A wiper swings through 180 degrees over two camera windows, outdoors, and this piece must press its blade on them with 2 to 3 N. Distances are from the pivot. The wiper's arm has a flat seat with M2 threads at 14 and 23 mm and ends at 26.5; its hub, 13 mm across, rises above the seat. The blade's stiff holder is 7 mm wide, reaches from 28 to 94, and is fastened only at its outer end, by a pad from 83 to 94 with M2 threads at 86 and 91. In use the windows lift the blade by 0.7 mm, square to the glass. One goes on each robot, 150 a year.

The force has to come from a lift of only 0.7 mm, so the spring rate should be a little over 3 N/mm. A flat leaf between arm and holder gives that without a hinge or a coil spring.

The blade presses at about the middle of the free length, so both ends of the leaf stay parallel. Free are 83 - 26.5 = 56.5 mm. At 6 mm wide and 0.8 thick, the rate is 12 E I / L³ = 3.3 N/mm, which makes 2.3 N. The bending stress is about 100 MPa, low for spring strip that flexes at every stroke.

The leaf is 84 mm long. It begins at 10, clear of the hub, and ends with the holder at 94. Two screws at each end stop it from turning. Stainless 304 strip doesn't rust; it is laser-cut, then tumbled so that no burr starts a crack.

The model, in build123d:

```python
"""Wiper leaf. A leaf spring of 3.3 N/mm: set toward the windows, it presses the blade on them with 2.3 N."""

from typing import NamedTuple
from build123d import *

DOWN = (Align.CENTER, Align.CENTER, Align.MAX)
CUT = Mode.SUBTRACT
PAN_Y = 42
TILT_Z = 790
FACE_Y = -142
WIPER_Z = 83
RUBBER_H, HOLDER_H, WIPER_SET = 3.5, 4, 0.8  # the wiper blade as sold, and how far it is set past the glass when free; the wiper shaft's end play takes up 0.1 of that, so the windows lift it by 0.7
BLADE_SPAN = (28, 94)
WIPER_ARM = (23, RUBBER_H + HOLDER_H - WIPER_SET, 12)
WIPER_LEAF = (10, 6, 0.8)
CLEARANCE = {2: 2.4, 3: 3.4, 4: 4.5, 5: 5.5, 6: 6.6, 8: 9}
CAP, BUTTON, SUNK, HEX, GRUB = "ISO4762", "ISO7380", "ISO10642", "ISO4017", "ISO4026"
HEADS = {  # across, high, key
    CAP: {2: (3.8, 2, 1.5), 3: (5.5, 3, 2.5), 4: (7, 4, 3), 5: (8.5, 5, 4), 6: (10, 6, 5), 8: (13, 8, 6)},
    BUTTON: {3: (5.7, 1.65, 2), 4: (7.6, 2.2, 2.5), 5: (9.5, 2.75, 3), 6: (10.5, 3.3, 4)},
    SUNK: {3: (6.72, 1.86, 2), 4: (8.96, 2.48, 2.5), 5: (11.2, 3.1, 3), 6: (13.44, 3.72, 4)},
    HEX: {8: (13, 5.3, 0)},
    GRUB: {3: (0, 0, 1.5), 5: (0, 0, 2.5)},
}


def facing(point, way, x_dir=None):
    """A place at `point` whose z axis looks along `way`."""
    return Location(Plane(point, x_dir or ((0, 1, 0) if abs(way[0]) > 0.9 else (1, 0, 0)), way))


def rod(d, z0, z1, mode=Mode.ADD):
    with Locations((0, 0, (z0 + z1) / 2)):
        return Cylinder(d / 2, abs(z1 - z0), mode=mode)


def rounded_polygon(corners):
    """A sketch through corners (x, y, radius)."""
    if sum(a[0] * b[1] - a[1] * b[0] for a, b in zip(corners, corners[1:] + corners[:1])) < 0:
        corners = corners[::-1]
    with BuildSketch(mode=Mode.PRIVATE) as outline:
        Polygon(*[c[:2] for c in corners], align=None)
        for x, y, r in corners:
            if r:
                fillet(outline.vertices().sort_by_distance((x, y, 0))[0], r)
    return outline.sketch


class Screws(NamedTuple):
    """A set of like screws: the seats of their heads, repeated in each frame."""

    standard: str
    d: float
    length: float
    seats: list
    frames: tuple = (Pos(),)

    @property
    def places(self):
        return [frame * seat for frame in self.frames for seat in self.seats]

    def seen_from(self, frame):
        """The same screws in the coordinates of a piece that stands at `frame`."""
        return self._replace(seats=[frame.inverse() * place for place in self.places], frames=(Pos(),))


def clear_for(screws, depth=None, sunk=0, start=0):
    """Clearance holes under the heads, with countersinks, or with counterbores `sunk` deep."""
    across, high, _ = HEADS[screws.standard][screws.d]
    with Locations(*screws.seats):
        rod(CLEARANCE[screws.d], 0.5 - start, -(depth or screws.length), CUT)
        if screws.standard == SUNK and not start:
            Cone(screws.d / 2, across / 2, high, align=DOWN, mode=CUT)
        if sunk:
            rod(round(across + 1), 0, sunk, CUT)


FRONT = (0, -1, 0)
TURRET = Pos(0, PAN_Y, TILT_Z)
FACE = facing((0, FACE_Y, 0), FRONT)  # x across the face, y up it, z out of it
WIPER_SEAT = FACE * Pos(0, WIPER_Z)
WIPER_LEAF_SCREWS, WIPER_BLADE_SCREWS = [Screws(CAP, 2, 4, [Pos(-r, 0, WIPER_ARM[1] + WIPER_LEAF[2]) for r in radii], [TURRET * WIPER_SEAT]) for radii in ((14, WIPER_ARM[0]), (86, 91))]


def rectangle(u0, u1, v0, v1, r=0):
    return rounded_polygon([(u0, v0, r), (u1, v0, r), (u1, v1, r), (u0, v1, r)])


start, width, thick = WIPER_LEAF
with BuildPart() as leaf:
    extrude(Plane.XY.offset(WIPER_ARM[1]) * rectangle(-BLADE_SPAN[1], -start, -width / 2, width / 2, 1.5), amount=thick)
    clear_for(WIPER_LEAF_SCREWS)
    clear_for(WIPER_BLADE_SCREWS)

result = leaf.part
```
